We want the vacuum chamber of a carton gripper. It hangs from a stem and is closed below by a flat suction plate, 300 × 160 × 6 mm. Datum is the axis at the stem's foot; x runs along the plate.

- **Stem:** foot Ø80 with a Ø29.96 pilot 3 mm long; four M6 threads on Ø64, on the x and y axes.
- **Ejector on top:** screws M4 at x 65 and 125, y 48; suction port Ø12 at x 95, y 48.
- **Vacuum sensor on top:** M5 thread at x −62, y 0.
- **Valves on the plate:** they stand 10 mm up into the chamber, within ±125 by ±59 mm.

The chamber runs at 60 kPa below atmosphere and must not leak. Cartons weigh 20 kg, with their middle about 180 mm below the stem's foot, and swing at up to 7 m/s². The plate has to come off for cleaning. 200 a year.

At this volume a block milled from 6061 plate gives the chamber's roof and walls in one piece, with no weld that could leak.

It matches the plate at 300 × 160 mm and is 36 mm high. The pocket is 270 × 130 mm and 30 mm deep, which clears the valves. Its 11 mm corners allow a stout cutter for that depth.

The 6 mm roof carries the vacuum at about 14 MPa and gives the M4 and M5 threads their length. The stem's pilot enters a recess 3.3 mm deep, so a closed skin of 2.7 mm remains there. The stem's screws go in from inside the chamber, which keeps the top clear. Their holes pass through the roof, so each screw gets a copper sealing ring 6 × 10 × 1 mm under its head. The ejector's M4 threads pass through it too, and their screws are set with thread sealant; the sensor and the ejector's port bring their own seals.

The 15 mm side walls hold two things side by side: ten M4 screws, 6 mm from the edge, and inside them a groove 2.5 × 1.5 mm for a 2 mm O-ring. The screw holes thus lie outside the seal. Their heads sink 6.5 mm into the top.

A swinging carton puts 20 × 7 × 0.18 = 25 N m on the stem's screws.

CAD program (build123d, mm):

```python
"""Gripper body. z = 0 is its top, at the stem's foot; z points down, to the suction plate."""

from collections import namedtuple
from math import cos, radians, sin, tan
from build123d import *

PITCH = {3: 0.5, 4: 0.7, 5: 0.8, 6: 1.0, 8: 1.25, 10: 1.5, 12: 1.75, 16: 2.0, 20: 1.5}  # M20 x 1.5: IEC 60423 gland thread
TAP_DRILL = {3: 2.5, 4: 3.3, 5: 4.2, 6: 5.0, 8: 6.8, 10: 8.5, 12: 10.2, 16: 14.0, 20: 18.5}
CLEAR = {3: 3.4, 4: 4.5, 5: 5.5, 6: 6.6, 8: 9.0, 12: 13.5, 16: 17.5}
COUNTERBORE = {3: 6, 4: 8, 5: 10, 6: 11, 8: 15, 16: 26}
CORD_GROOVE = (2.5, 1.5)
STEM_CIRCLE = 64
STEM_PILOT = 30
GRIP_L = 300
GRIP_W = 160
GRIP_H = 36
GRIP_WALL, GRIP_ROOF, GRIP_R, GRIP_EDGE, GRIP_SINK, GRIP_SEAL = 15, 6, 11, 6, 6.5, 11.25  # screws and seal are set in from the edge
EJECTOR_AT = (85, 48)
SENSOR_AT = (-62, 0)


class Bore(namedtuple("Bore", "at along d depth thread sink kind fine", defaults=(0, 0, "drill", 0))):
    pitch = property(lambda h: h.fine or PITCH[h.d])
    core = property(lambda h: h.d - h.fine if h.fine else TAP_DRILL[h.d])


def tapped(at, along, m, thread, through=False):
    return Bore(at, along, m, thread if through else thread + 3 * PITCH[m], thread)


def around(diameter, count, start=0):
    return [(diameter / 2 * cos(a), diameter / 2 * sin(a)) for a in (radians(start + 360 * k / count) for k in range(count))]


def corners(w, h, x=0, y=0):
    return [(x + i * w / 2, y + k * h / 2) for i, k in ((-1, -1), (1, -1), (1, 1), (-1, 1))]


def rod(d, start, end, plane=Plane.XY):
    return Solid.make_cylinder(d / 2, abs(end - start), plane.offset(min(start, end)))


def cutters(holes):
    """What drills, taps and countersinks take out; threads are plain, at the major diameter."""
    solids = []
    for h in holes:
        mouth = Plane(h.at, z_dir=h.along)
        if h.sink:
            solids.append(spun([(0, 0), (h.sink / 2, 0), (h.d / 2, (h.sink - h.d) / 2), (h.d / 2, h.depth), (0, h.depth)], mouth))
        else:
            solids.append(rod(h.d, 0, h.thread or h.depth, mouth))
        if 0 < h.thread < h.depth:
            solids.append(rod(h.core, h.thread, h.depth, mouth))
    return solids


def bends(points, closed=True):
    """Start, middle and end of the arc at each corner (point, radius); a corner without a radius gives one point."""
    out = []
    for k, (p, r) in enumerate(points):
        if not r or not closed and k in (0, len(points) - 1):
            out.append([p])
            continue
        a, b = (points[k - 1][0] - p).normalized(), (points[(k + 1) % len(points)][0] - p).normalized()
        half = radians(a.get_angle(b)) / 2
        out.append([p + a * (r / tan(half)), p + (a + b).normalized() * (r / sin(half) - r), p + b * (r / tan(half))])
    return out


def outline(points):
    """A face through corners (x, y) or (x, y, radius)."""
    if sum(p[0] * q[1] - q[0] * p[1] for p, q in zip(points, points[1:] + points[:1])) < 0:
        points = points[::-1]
    arcs, edges = bends([(Vector(p[0], p[1]), p[2] if len(p) > 2 else 0) for p in points]), []
    for arc, following in zip(arcs, arcs[1:] + arcs[:1]):
        if len(arc) == 3:
            edges.append(Edge.make_three_point_arc(*arc))
        if (following[0] - arc[-1]).length > 1e-6:
            edges.append(Edge.make_line(arc[-1], following[0]))
    return Face(Wire(edges))


def spun(points, plane=Plane.XY):
    """A solid of revolution about the plane's z, from corners (radius, z) or (radius, z, corner radius)."""
    return Solid.revolve(Plane.XZ * outline(points), 360, Axis.Z).moved(plane.location)


def oblong(w, h, r=0, x=0, y=0):
    return [(*p, r) for p in corners(w, h, x, y)]


def groove(line, top):
    """The room for an O-ring along a closed line, under a face at z = top."""
    centre, (width, depth) = outline(line).outer_wire(), CORD_GROOVE
    return Solid.extrude(Face(centre.offset_2d(width / 2), [centre.offset_2d(-width / 2)]), (0, 0, -depth)).moved(Pos(0, 0, top))


STEM_SPOTS = around(STEM_CIRCLE, 4)
GRIP_SPOTS = [(x, way * (GRIP_W / 2 - GRIP_EDGE)) for way in (-1, 1) for x in (-135, -45, 45, 135)] + [(way * (GRIP_L / 2 - GRIP_EDGE), 0) for way in (-1, 1)]
CHAMBER = oblong(GRIP_L - 2 * GRIP_WALL, GRIP_W - 2 * GRIP_WALL, GRIP_R)
GRIP_SEAL_LINE = oblong(GRIP_L - 2 * GRIP_SEAL, GRIP_W - 2 * GRIP_SEAL, GRIP_R + GRIP_WALL - GRIP_SEAL)
EJECTOR_SPOTS, EJECTOR_PORT = [(EJECTOR_AT[0] + x, EJECTOR_AT[1]) for x in (-20, 40)], (EJECTOR_AT[0] + 10, EJECTOR_AT[1])
GRIP_HOLES = [Bore((0, 0, 0), (0, 0, 1), STEM_PILOT, 3.3, kind="flat"), *[Bore((x, y, 0), (0, 0, 1), CLEAR[6], GRIP_ROOF) for x, y in STEM_SPOTS],
              *[tapped((x, y, 0), (0, 0, 1), 4, GRIP_ROOF, True) for x, y in EJECTOR_SPOTS], Bore((*EJECTOR_PORT, 0), (0, 0, 1), 12, GRIP_ROOF), tapped((*SENSOR_AT, 0), (0, 0, 1), 5, GRIP_ROOF, True),
              *[Bore((x, y, 0), (0, 0, 1), CLEAR[4], GRIP_H) for x, y in GRIP_SPOTS], *[Bore((x, y, 0), (0, 0, 1), COUNTERBORE[4], GRIP_SINK, kind="flat") for x, y in GRIP_SPOTS]]

with BuildPart() as body:
    extrude(outline(oblong(GRIP_L, GRIP_W, 4)), GRIP_H)
    extrude(Plane.XY.offset(GRIP_ROOF) * outline(CHAMBER), GRIP_H, mode=Mode.SUBTRACT)  # the vacuum chamber
    add([groove(GRIP_SEAL_LINE, GRIP_H), *cutters(GRIP_HOLES)], mode=Mode.SUBTRACT)

result = body.part
```
